Please draw a loose tub for the lower tray of a serving robot. It catches spills before they reach the steel tray, and staff lift it out to empty and wash it.

Datum: the inside of the tray's floor. That floor is flat over about 415 x 265 mm, with corners of about R25, and the tray's rim stands some 19 mm above it. The tub only lies there, and fingers must get between tub and tray on all sides. The nearest thing above is 135 mm up, and the tub leaves toward the front, over the rim.

It should hold a spilled two-litre pot. Up to 5 kg of dishes may stand in it, fully supported by the tray's floor. It meets hot food, grease and detergent every day, and the rental firm will want spares that stack. 150 a year, plus spares.

The tray's floor carries the dishes, so the tub needs little strength. Washing and stacking decide it. HDPE stands up to grease and detergent and needs no paint. I vacuum-form it in a hollow tool and trim the top edge.

At the top it measures 364 x 256, which leaves over 30 mm for fingers on the long sides' ends and about 12 mm or more along the front and back. It is 32 mm high, so its edge stands above the tray's rim and is easy to take hold of.

Inside it averages about 355 x 247 x 30 mm, or 2.6 litres, enough for the two-litre pot. The walls lean out by 10 degrees, which frees the tub from its tool and lets spares nest. Inside, the floor meets the walls in a 6.5 mm radius, so a cloth reaches everywhere. The wall is 1.5 mm, and the edge is plain, so a full tub will flex when lifted and wants two hands.

CAD program (FreeCAD, mm):

```python
"""Liner."""

import math
import FreeCAD as App
import Part
from FreeCAD import Vector

PAST = 6  # the forms run on at least so far above the tub's top edge, where it is cut off
LINER, LINER_T = (364, 256, 32), 1.5


def block(x0, x1, y0, y1, z0, z1):
    """A box between two corners."""
    return Part.makeBox(x1 - x0, y1 - y0, z1 - z0, Vector(x0, y0, z0))


def rounded(width, height, radius, z):
    x, y = width / 2, height / 2
    cx, cy = x - radius, y - radius
    up = Vector(0, 0, 1)
    return Part.Wire([
        Part.makeLine(Vector(x, -cy, z), Vector(x, cy, z)),
        Part.makeCircle(radius, Vector(cx, cy, z), up, 0, 90),
        Part.makeLine(Vector(cx, y, z), Vector(-cx, y, z)),
        Part.makeCircle(radius, Vector(-cx, cy, z), up, 90, 180),
        Part.makeLine(Vector(-x, cy, z), Vector(-x, -cy, z)),
        Part.makeCircle(radius, Vector(-cx, -cy, z), up, 180, 270),
        Part.makeLine(Vector(-cx, -y, z), Vector(cx, -y, z)),
        Part.makeCircle(radius, Vector(cx, -cy, z), up, 270, 360),
    ])


def liner_body(inset=0):
    outlines = []
    for z in (inset, inset + LINER[2] + PAST):
        shrink = inset + (LINER[2] - z) * math.tan(math.radians(10))
        outlines.append(rounded(LINER[0] - 2 * shrink, LINER[1] - 2 * shrink, 26 - shrink, z))
    form = Part.makeLoft(outlines, True, True)
    bottom = [e for e in form.Edges if e.CenterOfMass.z < inset + 0.01]
    return form.makeFillet(8 - inset, bottom)


liner = liner_body()
liner = liner.common(block(-200, 200, -200, 200, -1, LINER[2]))
liner = liner.cut(liner_body(LINER_T))

result = liner
Part.show(result)
```
